A small pneumatic gripper for moulding machines needs a place for its type and order number, so that a user can order a spare years later. The free flat on its hard anodised top face measures 21.6 mm along the gripper and 24 mm across, between screw holes, and whatever goes there may stand at most 1 mm proud. It meets grease, wiping and air at up to 50 °C. The text differs from order to order; 1,500 are needed a year.

Because the text changes with the order, the piece is left blank and printed when it is needed. Polyester film stands grease and wiping at 50 °C, and its adhesive needs no holes in the gripper.

A 15 mm square leaves at least 2.5 mm of bare face on every side, so it can be stuck on by hand without covering a screw hole. It is 0.1 mm thick and adds almost nothing to the height. The corners have a 1 mm radius, since a sharp corner is the first to lift when the face is wiped. A steel-rule die cuts this outline in one stroke and costs little at this volume.

The model, in OpenSCAD:

```openscad
// Label.

$fn = 96;

LABEL_W = 15;
LABEL_R = 1;
LABEL_T = 0.1;

module label() {
    linear_extrude(height = LABEL_T)
        offset(r = LABEL_R)
            square(LABEL_W - 2 * LABEL_R, center = true);
}

label();
```
